In each steering head of an orchard cart, one plate ties the bearing column, the gear motor and the leg's bracket together; 300 a year. From the steering axis, the column (80 mm across, four M6 and a 5 mm dowel on a 68 mm circle) stands below, and its 45 mm shaft nut needs a socket from above; the gearbox hangs at x = 72 mm (pilot 50, four M5 on 70, 17 mm shaft) and must come out sideways, a pinion yoke stands on top with M6 at (76, ±37) and 5 mm dowels at (64.5, ±36), and two M8 bracket screws enter the rear edge at x = ±35, y = 107. A 6 mm pin under the gear, 45.5 mm from the axis and reaching 5 mm below the plate's top, must stop at ±105° from the side away from the motor; the teeth push with 2.4 kN, the bracket pulls with 2 kN, and an encoder's read head, a cable clip and a cable guide also need threads.

What matters is the distance of 72 mm between the gears, so both pilots, 80.05 and 50.05 mm wide and 3 mm deep, are milled in one set-up from below. The blank is laser cut from 6061-T6. It is 15 mm thick, which leaves 3.5 mm above and below the M8 threads in its edge.

A 56 mm hole over the column lets the nut's socket through. From the gearbox's hole an 18 mm slot runs out to the edge: the motor drops 3 mm off its pilot and its 17 mm shaft slides out sideways. The motor's screws sit in counterbores 5.5 mm deep, so their heads stay under the gear.

The hard stop is an arc groove, 6.6 mm wide and 5.5 deep, cut into the top. It needs no further part, and the pin runs free until it meets an end. Dowel and screw holes are drilled in a jig that locates on the pilots, so the yoke lines up with the gearbox. M5 threads in the left edge hold the cable's clip and guide, and two M3 on top the read head.

The part in CadQuery (millimetres):

```python
"""Gear plate."""

import math
import cadquery as cq

STEER_STOP = 105
PLUG_D = 12
WHEEL_CABLE = 7
CLIP_SCREW = {PLUG_D: 13.5, WHEEL_CABLE: 12}
BOX_BACK = 110
PLATE_T = 15
RECESS = 3
WALL_T = 3
PLATE_BACK = BOX_BACK - WALL_T
POCKET_R = 8
COLUMN_D = 80
COLUMN_PCD = 68
COLUMN_PLAY = 0.05
UPPER_ANGLES = range(45, 360, 90)
DOWEL_TIGHT, DOWEL_PLAY = 0.02, 0.02  # of the reamed holes in which a dowel stays, and which come off it
COLUMN_DOWEL = 5
COLUMN_DOWEL_ANGLE = 90
MODULE = 2
GEAR_TEETH = 54
PINION_TEETH = 18
CENTRES = MODULE * (GEAR_TEETH + PINION_TEETH) / 2
STOP_R = 45.5
STOP_GROOVE = 6.6
STOP_DEEP = 5.5
YOKE_SCREWS, YOKE_DOWELS, YOKE_DOWEL_IN = [(4, -37), (4, 37)], [(-7.5, -36), (-7.5, 36)], 8  # from the pinion's axis
MOTOR_PILOT = 50
MOTOR_PCD = 70
MOTOR_HOLE = 30
GEAR_PLATE_HALF, LOBE_X, LOBE_Y, MOTOR_CBORE, MOTOR_CBORE_DEEP = 54, 107, 35, 10, 5.5
NUT_ROOM, MOTOR_SLOT, CABLE_CLIP_Y = 56, 18, 30  # in the gear plate: for the locknut's socket, the gearbox's shaft, and the wheel cable's clip
FAIRLEAD_Y = -36
READER_Y = 65
READER_SCREWS = 28
BRACKET_BOLTS = 70
PITCH = {3: 0.5, 4: 0.7, 5: 0.8, 6: 1, 8: 1.25}
CLEAR = {3: 3.4, 4: 4.5, 5: 5.5, 6: 6.6, 8: 9}
TAP_DEPTH = {3: 8, 5: 11, 6: 16, 8: 21}
LEAD = 0.5  # lead-in chamfers


def polar(radius, angles, centre=(0, 0)):
    return [(centre[0] + radius * math.cos(math.radians(a)), centre[1] + radius * math.sin(math.radians(a))) for a in angles]


def facing(origin, normal):
    return cq.Location(cq.Plane(origin=origin, normal=normal))


MOTOR_SCREWS = polar(MOTOR_PCD / 2, UPPER_ANGLES, (CENTRES, 0))
READER_HOLES = [(-READER_SCREWS / 2, READER_Y), (READER_SCREWS / 2, READER_Y)]
COLUMN_DOWEL_AT = polar(COLUMN_PCD / 2, [COLUMN_DOWEL_ANGLE])[0]
CABLE_CLIP_SCREW = (-GEAR_PLATE_HALF, CABLE_CLIP_Y + CLIP_SCREW[WHEEL_CABLE], PLATE_T / 2)
FAIRLEAD_SCREW = (-GEAR_PLATE_HALF, FAIRLEAD_Y, PLATE_T / 2)


def turned(outline):
    """A solid of revolution about z from (radius, z) corners."""
    return cq.Workplane("XZ").polyline(outline).close().revolve(360, (0, 0, 0), (0, 1, 0))


def drill_depth(d):
    return TAP_DEPTH[d] + 3 * PITCH[d]


def blind_thread(d):
    """What drill and tap take out below a face."""
    core, deep = (d - PITCH[d]) / 2, drill_depth(d)
    return turned([(0, 0), (d / 2, 0), (d / 2, -TAP_DEPTH[d]), (core, -TAP_DEPTH[d]), (core, -deep), (0, -deep - 0.6 * core)])


def dowel_hole(d, inside):
    """What drill and reamer take out below a face, for a dowel that goes so far in."""
    r, deep = d / 2, inside + 2
    return turned([(0, 0), (r, 0), (r, -deep), (0, -deep - 0.6 * r)])


GEAR_PLATE_OUTLINE = [(-GEAR_PLATE_HALF, PLATE_BACK), (-GEAR_PLATE_HALF, -GEAR_PLATE_HALF), (GEAR_PLATE_HALF, -GEAR_PLATE_HALF), (LOBE_X, -LOBE_Y), (LOBE_X, LOBE_Y),
                      (GEAR_PLATE_HALF, GEAR_PLATE_HALF), (GEAR_PLATE_HALF, PLATE_BACK)]
GEAR_PLATE_PILOTS = {"column": (0, NUT_ROOM, COLUMN_D + COLUMN_PLAY), "gearbox": (CENTRES, MOTOR_HOLE, MOTOR_PILOT + COLUMN_PLAY)}  # x, hole, recess


def gear_plate_blank():
    blank = (
        cq.Workplane("XY")
        .polyline(GEAR_PLATE_OUTLINE)
        .close()
        .extrude(PLATE_T)
        .edges("|Z")
        .filter(lambda e: abs(e.Center().y) < GEAR_PLATE_HALF + 1)
        .fillet(POCKET_R)
        .faces(">Z")
        .workplane(origin=(0, 0, 0))
    )
    for x, hole, _ in GEAR_PLATE_PILOTS.values():
        blank = blank.pushPoints([(x, 0)]).hole(hole)
    return blank.pushPoints([(LOBE_X, 0)]).rect(2 * (LOBE_X - CENTRES), MOTOR_SLOT).cutThruAll()


threads, dowel = {d: blind_thread(d) for d in (3, 5, 8)}, dowel_hole(COLUMN_DOWEL - DOWEL_TIGHT, YOKE_DOWEL_IN)
part = gear_plate_blank()
for x, _, d in GEAR_PLATE_PILOTS.values():
    seat = turned([(0, 0), (d / 2 + LEAD, 0), (d / 2, LEAD), (d / 2, RECESS), (0, RECESS)])
    part = part.cut(seat.translate((x, 0, 0)))

# the stop pin's groove
start, end = 180 - STEER_STOP, 180 + STEER_STOP
outer, inner = STOP_R + STOP_GROOVE / 2, STOP_R - STOP_GROOVE / 2
start_cap = polar(STOP_GROOVE / 2, [start - 90], polar(STOP_R, [start])[0])[0]
end_cap = polar(STOP_GROOVE / 2, [end + 90], polar(STOP_R, [end])[0])[0]
groove = (
    cq.Workplane("XY", origin=(0, 0, PLATE_T))
    .moveTo(*polar(outer, [start])[0])
    .threePointArc((-outer, 0), polar(outer, [end])[0])
    .threePointArc(end_cap, polar(inner, [end])[0])
    .threePointArc((-inner, 0), polar(inner, [start])[0])
    .threePointArc(start_cap, polar(outer, [start])[0])
    .close()
    .extrude(-STOP_DEEP)
)

part = (
    part.faces(">Z")
    .workplane(origin=(0, 0, 0))
    .pushPoints(polar(COLUMN_PCD / 2, UPPER_ANGLES))
    .hole(CLEAR[6])
    .pushPoints([COLUMN_DOWEL_AT])
    .hole(COLUMN_DOWEL + DOWEL_PLAY)
    .pushPoints([(CENTRES + x, y) for x, y in YOKE_SCREWS])
    .hole(6)
    .pushPoints(MOTOR_SCREWS)
    .cboreHole(CLEAR[5], MOTOR_CBORE, MOTOR_CBORE_DEEP)
    .cut(groove)
)

for at in (CABLE_CLIP_SCREW, FAIRLEAD_SCREW):
    part = part.cut(threads[5].val().moved(facing(at, (-1, 0, 0))))
for x, y in YOKE_DOWELS:
    part = part.cut(dowel.translate((CENTRES + x, y, PLATE_T)))
for x, y in READER_HOLES:
    part = part.cut(threads[3].translate((x, y, PLATE_T)))
for s in (-1, 1):
    part = part.cut(threads[8].val().moved(facing((s * BRACKET_BOLTS / 2, PLATE_BACK, PLATE_T / 2), (0, 1, 0))))

result = part
```
